Coolant and fine chips must stay out of a gripper's finger guide while two fingers slide through its front. Heights are in mm from the body's shoulder, on which this part stands; x is finger travel.
- Body: 74 x 48 at the shoulder; groove from 0 to 2, floor 68.4 diameter with flats 42.4 apart; then a lip of 70.8 by 44.8 up to 3.
- Fingers: centred at x ±15 closed, ±22 open. Each has a groove from 27.5 to 30.5 with a 9 x 11 floor, above a 13 mm square shoulder; a 10 x 12 blade follows. Jaws start at 33.
- Inside, the guide reaches 19.5 high; screw heads reach x ±34.2 when open.
- Resistance at full opening: 10 N a finger at most.
- 150 cycles a minute, -10 to 60 °C.
- Removable without tools.
- 1,500 a year.

The front has to follow each finger for 7 mm. Flat rubber between the centre line and a finger would nearly double in length every cycle, so I sink an oval fold, 29 x 34 mm and 7.5 deep, round each finger. It unrolls instead of stretching. Closed, its underside clears the guide by 1.7 mm. Opening squeezes the fold's outer side from 8.2 to 1.2 mm wide, and it then hangs about 2 mm lower. That can use up the whole clearance, so the fold may rub on the guide: a test with open fingers must show whether it does.

Fluororubber withstands coolant and oil. I choose a soft grade, 55 Shore A, and compression mould it over a core. The folds are 0.8 mm thick to keep the force low; the front is 1.5 and the side 1.1, so that they hold their shape.

A bead round the rim is 0.2 mm thicker than the body's groove and grips its floor. Each cuff is 0.6 mm smaller across than its finger's groove. It stretches 24% to pass the blade, and a tapered mouth starts it. The resistance at full opening needs a test, above all at -10 °C.

The part in build123d (millimetres):

```python
"""Dust cover."""

from math import cos, pi, radians, sin
from build123d import *

flats = 48
wide_d, wide_end = 74, 58
wide_blend = 1.5
finger_w, finger_t, finger_x = 10, 12, 15
cuff_groove_w, cuff_groove_depth, cuff_groove_r = 3, 0.5, 1.5
cover_step = 0.5
cover_d, cover_flats, cover_end = wide_d - 2 * cover_step, flats - 2 * cover_step, 87.5
cover_edge = 0.5
band_w, band_h = 3, 0.25  # raised, round the rim
collar_w, collar_t, collar_h, collar_r = 14, 15, 1, 0.5  # the end of each cuff
cover_wall, front_wall, fold_wall = 1.1, 1.5, 0.8  # the fold is as thin as the mould fills
bead_w, bead_h, bead_lead = 2, 1.2, 0.6
bead_grip, cuff_grip = 1, 0.6  # bead and cuffs are so much smaller across than their grooves' floors
bead_nip = 0.2  # the bead's root is so much thicker than its groove is wide
fold_mouth, fold_cuff = (17.5, 14.5, 17, 2), (finger_x, 8.8, 10, 3)  # the sunken fold's two rims: centre x, half sizes in x and y, fullness
fold_depth, fold_round, fold_draft, fold_edge = 7.5, 2.5, 0.03, 0.7  # the depth, and how much of it is the round floor
cuff_z = cover_end + collar_h - cuff_groove_w
lip_d, lip_flats = cover_d - 2 * cover_wall, cover_flats - 2 * cover_wall
seat_d, seat_flats = lip_d - 2 * bead_h, lip_flats - 2 * bead_h


def flatted(d, across, corner=0):
    """A circle with two flats."""
    with BuildSketch() as outline:
        Circle(d / 2)
        Rectangle(d + 2, across, mode=Mode.INTERSECT)
        if corner:
            fillet([v for v in outline.vertices() if abs(v.Y) > 1], corner)
    return outline.sketch


def cuff_seat(under=0):
    """The floor of a finger's groove, or so much smaller across."""
    across = 2 * cuff_groove_depth + under
    with BuildSketch(mode=Mode.PRIVATE) as seat:
        RectangleRounded(finger_w - across, finger_t - across, cuff_groove_r)
    return seat.sketch


cover_h, bead_top, cuff_h = cover_end - wide_end, bead_w + bead_nip, cuff_z - wide_end


def oval(x, half_x, half_y, full):
    """An ellipse if full is 2."""
    turns = [k * pi / 8 for k in range(9)]
    rim = [(cos(t), sin(t), (abs(cos(t)) ** full + sin(t) ** full) ** (-1 / full)) for t in turns]
    with BuildSketch(mode=Mode.PRIVATE) as outline:
        with BuildLine():
            for s in (1, -1):
                Spline([(x + s * half_x * r * c, s * half_y * r * v) for c, v, r in rim], tangents=[(0, s), (0, -s)])
        make_face()
    return outline.sketch


def fold(wall, mouth_z, cuff_top):
    """The room of one fold, grown by wall: over the mouth's rounded rim, down round the floor and up onto the cuff."""
    knee = cover_h - fold_depth + fold_round

    def side(rim, way, top):
        """Rows of (z, centre x, half sizes, fullness) from the knee upward."""
        x, half_x, half_y, full = rim
        rise = [(knee + (top - fold_edge - knee) * k / 4, 0) for k in range(4)]
        rise += [(top - fold_edge * (1 - sin(radians(a))), fold_edge * (1 - cos(radians(a)))) for a in (0, 30, 60)]
        rise += [(top + 0.1, 1.2 * fold_edge) if way > 0 else (top, fold_edge)]
        rise = [(z, way * (wall + flare - fold_draft * (cover_h - z))) for z, flare in rise]
        return [(z, x, half_x + grown, half_y + grown, full) for z, grown in rise]

    outer, inner = side(fold_mouth, 1, mouth_z), side(fold_cuff, -1, cuff_top)
    floor = [(knee - (fold_round + wall) * sin(t), *(u + (v - u) * (1 - cos(t)) / 2 for u, v in zip(outer[0][1:], inner[0][1:])))
             for t in (k * pi / 10 for k in range(1, 10))]
    with BuildPart(mode=Mode.PRIVATE) as room:
        for z, *rim in outer[::-1] + floor + inner:
            with BuildSketch(Plane.XY.offset(z)):
                add(oval(*rim))
        loft()
    return room.part


def cover_skin():
    """The cover's outside, with the sunken fold round each cuff; its rim at z = 0."""
    trough = fold(0, cover_h, cover_h)
    with BuildPart() as skin:
        extrude(flatted(cover_d, cover_flats, wide_blend), amount=cover_h)
        fillet(skin.faces().sort_by(Axis.Z)[-1].edges(), cover_edge)
        extrude(flatted(cover_d + 2 * band_h, cover_flats + 2 * band_h, wide_blend + band_h), amount=band_w)
        with PolarLocations(0, 2):
            add(trough, mode=Mode.SUBTRACT)
        with BuildSketch(Plane.XY.offset(cuff_h)):
            with GridLocations(2 * finger_x, 0, 2, 1):
                RectangleRounded(collar_w, collar_t, collar_r)
        extrude(amount=cuff_groove_w)
    return skin.part


def cover_room():
    """The cover's inside, with its bead and the two finger openings; all three have lead-ins."""
    backing = fold(fold_wall, cover_h - front_wall, cuff_h)
    with BuildPart() as room:
        with BuildSketch(Plane.XY.offset(bead_top)):
            add(flatted(lip_d, lip_flats))
        extrude(amount=cover_h - front_wall - bead_top)
        with PolarLocations(0, 2):
            add(backing, mode=Mode.SUBTRACT)
        for z, grown in ((0, 2 * bead_lead), (bead_lead, 0), (bead_top - bead_lead, 0), (bead_top, 2 * bead_lead)):
            with BuildSketch(Plane.XY.offset(z)):
                add(flatted(seat_d - bead_grip + grown, seat_flats - bead_grip + grown))
        loft(ruled=True)
        for x in (finger_x, -finger_x):
            for z, under in ((cuff_h, -2 * cuff_groove_depth), (cuff_h + cuff_groove_w / 3, cuff_grip), (cuff_h + cuff_groove_w, cuff_grip)):
                with BuildSketch(Plane((x, 0, z))):
                    add(cuff_seat(under))
            loft(ruled=True)
    return room.part


with BuildPart() as cover:
    add(cover_skin())
    add(cover_room(), mode=Mode.SUBTRACT)

result = cover.part
```
